- Spans a battery drawer and holds three blocks of 2.8 kg down through foam pads. It is removed to renew the blocks.
- Datum, mm: drawer underside z = 0, middle x = 0.
- Side rims: inner faces at x ±98.73, each with a countersunk M3 screw from outside at z 107.
- Block tops at z 95.7, from 93.8 to 97.6 with tolerance.
- Pads 20 along the drawer, 40 across, 21 high when free, at x 0 and ±58. Squeezed by a quarter, each pushes up with 40 N.
- If a jolt beats the foam, a block of nominal height must be stopped within 3.
- Sleeved leads, up to z 103, run lengthwise over the blocks at x ±88.
- The lid's film is at z 115.3.
- 9,000 a year.

Squeezed by a quarter, a pad is 15.75 high, which puts the bar's underside at z 111.5 and its top at 112.7, clear of the lid. The bar is a channel open downward, 25 wide, so the 20 mm pads sit between its flanges.

The flanges are 14.5 deep and end at z 98.2. They clear the tallest block and stop a nominal one after 2.5. Beyond x ±78 they step up to 6 deep, leaving the leads a lane below z 106.7.

That step is the weak section. Each end carries 60 N, so the moment there is 60 x 20.6 = 1,240 N mm, and the shallow channel sees about 56 MPa. Galvanised steel of 1.21 is ample.

Each end folds down into a tab with an extruded, tapped M3 collar, 0.1 clear of the rim. Nine thousand small, equal pieces a year justify a progressive die; the tabs are bent last, on the brake. Their collars start only 1.4 from the bend and stand 1.2 inward, so the punch needs a pocket to clear them, and they are tapped after the bend.

The part in FreeCAD (millimetres):

```python
"""Hold-down bar. A channel, open downward from z = 0, with a tapped tab at each end.

Here z = 0 is the bar's top, which lies 112.67 above the drawer's underside.
"""

import FreeCAD as App
import Part
from FreeCAD import Vector

T, R = 1.21, 1.0  # galvanised sheet, inner bend radius
BEND = T + R
W = 202.5
FIT = 0.1  # a side, between folded pieces that are screwed together
RIM_X = W / 2 - T - FIT
COLLAR_H = 1.2  # extruded and tapped
BLOCK_H = 94
FILM = 0.5
BLOCK_Z = T + FILM
PAD_H = 21
PAD_TOP = BLOCK_Z + BLOCK_H + 0.75 * PAD_H
BAR_W = 25
BAR_H = 14.5
BAR_TOP = PAD_TOP + T
BAR_X, BAR_TAB, BAR_SCREW_Z = RIM_X - T - FIT, 11, 107  # screwed to the rims, under the lid's skirts
LANE_X, LANE_H = 78, 6  # the flanges step up at their ends, where the links pass


def span(x, y, z):
    """A box between three pairs of coordinates."""
    return Part.makeBox(x[1] - x[0], y[1] - y[0], z[1] - z[0], Vector(x[0], y[0], z[0]))


def arched(x, y, bottom, top, r):
    """A box centred on the z axis, x and y to each side, its two upper edges along x rounded."""
    box = span((-x, x), (-y, y), (bottom, top))
    edges = [e for e in box.Edges
             if e.CenterOfMass.z > top - 0.01 and abs(e.CenterOfMass.x) < 0.01]
    return box.makeFillet(r, edges)


def folded(x, y, height):
    """Sheet bent down along both sides, x and y to each side of the z axis."""
    return arched(x, y, -height, 0, BEND).cut(arched(x, y - T, -height, -T, R))


bar = folded(BAR_X - BEND, BAR_W / 2, BAR_H)
for x in ((LANE_X, W), (-W, -LANE_X)):
    bar = bar.cut(span(x, (-BAR_W, BAR_W), (-BAR_H, -LANE_H)))

tabs = folded(BAR_W / 2 - BEND, BAR_X, BAR_TAB)
bar = bar.fuse(tabs.rotated(Vector(0, 0, 0), Vector(0, 0, 1), 90)).removeSplitter()

for way in (1, -1):
    at, inward = Vector(way * BAR_X, 0, BAR_SCREW_Z - BAR_TOP), Vector(-way, 0, 0)
    bar = bar.fuse(Part.makeCylinder((3 + T) / 2, T + COLLAR_H, at, inward))
    bar = bar.cut(Part.makeCylinder(3 / 2, T + COLLAR_H, at, inward))

result = bar.removeSplitter()
Part.show(result)
```
